- Carries the flux of a 1,500 VA transformer through its coil and back round both sides. A separate straight yoke piece closes the open end.
- 37 of these fill a 95 mm stack, laid in from alternate ends; 185,000 a year.
- Datum: centre of the finished core. The coil's tube has a bore 58 mm wide.
- On each side the insulated coil reaches from 29 to 56.1 mm out and is 85 mm high.
- Four 1/4-20 clamping bolts stand at ±77.7 mm across and ±63.4 mm in height; this part takes the two at its closed end.
- On one side the bolts run in 7.6 mm sleeves. On the other, 8 mm spring pins must press on the edge of every sheet.
- Worst flux: 1.56 V per turn at 50 Hz, with a peak of 1.5 T at most.
- Room for the core: 190 mm wide, 160 mm high. Steel waste matters to the cost.

Alternating flux calls for thin insulated sheet, so each packet is seven stampings of 0.35 mm M270-35A, handled as one. The 37 packets hold 90.65 mm of steel.

A 57.15 mm tongue slides into the 58 mm bore. Peak flux density is 1.56 / (4.44 x 50 x 0.05715 x 0.09065) = 1.36 T. Half the flux returns on each side, so the outer legs and the back are half the tongue, 28.575 mm.

The windows are 28.575 mm wide and 85.725 mm long, which clears the coil. They also settle the waste: with two Es punched leg to leg, each pair of windows joins into a slug 171.45 mm long, exactly one closing yoke. The sheet comes out 171.45 x 114.3 mm.

Both holes are 8 mm, to grip the spring pins and pass the sleeves. They sit in the outer corners, 8 mm from each edge, out of the main flux path, with a 4 mm web that punches cleanly.

The model, in build123d:

```python
"""E packet."""

from build123d import *

TONGUE = 57.15
STACK = 95
LEG = TONGUE / 2
WIDTH, CORE_H, WINDOW_H = 6 * LEG, 5 * LEG, 3 * LEG
PACKETS = 37
PACKET = STACK / PACKETS
BOLT_HOLE, BOLT_EDGE = 8, 8
BOLT_X, BOLT_Z = WIDTH / 2 - BOLT_EDGE, CORE_H / 2 - BOLT_EDGE

with BuildPart() as packet:
    with BuildSketch(Plane.XZ):
        with Locations((0, -LEG / 2)):
            Rectangle(WIDTH, CORE_H - LEG)
        with GridLocations(TONGUE + LEG, 0, 2, 1):
            Rectangle(LEG, WINDOW_H, mode=Mode.SUBTRACT)
        with Locations((-BOLT_X, -BOLT_Z), (BOLT_X, -BOLT_Z)):
            Circle(BOLT_HOLE / 2, mode=Mode.SUBTRACT)
    extrude(amount=PACKET / 2, both=True)

result = packet.part
```
